The rear landing legs of a parachuted drone contain a cartridge that crushes once per landing. Something in the top of the leg has to stop the cartridge and let a single bolt hold the whole leg.

Datum: axis of that bolt, which crosses the leg at right angles.

- The leg is a steel tube with a reamed bore of 14.2 mm. It ends 10 mm above the bolt.
- The cartridge's end plate, 14 mm across, lies 48 mm below the bolt. It pushes upward with up to 2.2 kN.
- The bolt is M5. It passes 5.5 mm holes in the tube and its mount, and can be reached from one side only, so no nut can be held behind it.
- The part is drawn out with the leg when the cartridge is changed, in a tent, with dirty hands.
- 400 a year.

A nut is needed where no spanner reaches, and a stop is needed 48 mm below it. One solid bar does both.

I turn it from 6061-T6 to 14 mm, which leaves 0.1 mm all round in the bore, so it slides in by hand. It is 57.8 mm long: 10 mm above the bolt, flush with the tube, and 47.8 mm below it, down to the cartridge. Chamfers of 0.5 mm help it to enter.

The cross hole is tapped M5 right through, so the bolt can enter from either side and has 14 mm of thread.

Flush in the tube, a plain round plug leaves nothing to turn it by, and a turn of only 4° puts its thread 0.5 mm off the tube's hole. So its top face has a screwdriver slot, 1.6 mm wide and 2 mm deep, in line with the cross hole: it turns the plug and shows where the thread points. That leaves 5.5 mm of metal between slot and hole.

At 2.2 kN the bolt bears on the plug with 2,200/(5 × 14) = 31 MPa. The push ends at the bolt, so the full section below it, 154 mm², carries it at 14 MPa, and the sides of the hole carry next to nothing. Steel would only add weight.

CAD program (CadQuery, mm):

```python
"""Rear strut plug.

strut_plug() draws it with the origin on the bolt's axis and z up the leg. The result stands in its place in the
aircraft's left rear leg, leaning 22 degrees: x forward from the nose, y to the left, z up from the floor.
"""

import math
import cadquery as cq

SEAM_HEIGHT = 305  # above the floor
HEAVY_PLY = 12
FRONT_FRAME = (-304, HEAVY_PLY)
REAR_FRAME = (-782, HEAVY_PLY)
SKID_SLOPE = 3
SKID_Y = 205
SKID_Z = -232
STRUT_BORE = 14.2
REAR_SPLAY = 22
FOOT_TOP = 180
CARTRIDGE_L = 90
CARTRIDGE_GAP = 0.2
REAR_EYES = (239, 318)
STRUT_PAST = 10
EYE_W = 25
YOKE_T = 3


def back(frame):
    return frame[0] - frame[1]


STRUT_PLUG_D, STRUT_PLUG_FROM = STRUT_BORE - 0.2, FOOT_TOP + CARTRIDGE_L + CARTRIDGE_GAP
STRUT_PLUG_HOLE_D = 5
STRUT_PLUG_SLOT = (1.6, 2)  # for a screwdriver: width, depth


def strut_plug(eyes):
    """The barrel nut of the strut's bolt, which backs the cartridge. The slot in its top turns it, and lies in line with its thread."""
    width, depth = STRUT_PLUG_SLOT
    hole = cq.Workplane("YZ").circle(STRUT_PLUG_HOLE_D / 2).extrude(STRUT_PLUG_D, both=True)
    slot = (
        cq.Workplane("XY", origin=(0, 0, STRUT_PAST))
        .rect(2 * STRUT_PLUG_D, width)
        .extrude(-depth)
    )
    return (
        cq.Workplane("XY", origin=(0, 0, STRUT_PAST))
        .circle(STRUT_PLUG_D / 2)
        .extrude(-(eyes[1] + STRUT_PAST - STRUT_PLUG_FROM))
        .edges("%CIRCLE")
        .chamfer(0.5)
        .cut(hole)
        .cut(slot)
    )


STRUT_OFFSET = YOKE_T + EYE_W / 2
STRUT_X = (back(FRONT_FRAME) - STRUT_OFFSET, REAR_FRAME[0] + STRUT_OFFSET)
REAR_LEG = cq.Location(
    (STRUT_X[1], SKID_Y, SKID_Z + (STRUT_X[1] - STRUT_X[0]) * math.tan(math.radians(SKID_SLOPE))),
    (REAR_SPLAY, 0, 0),
)
DATUM = cq.Location((0, 0, SEAM_HEIGHT))

place = DATUM * REAR_LEG * cq.Location((0, 0, REAR_EYES[1]))
result = cq.Workplane(obj=strut_plug(REAR_EYES).val().moved(place))
```
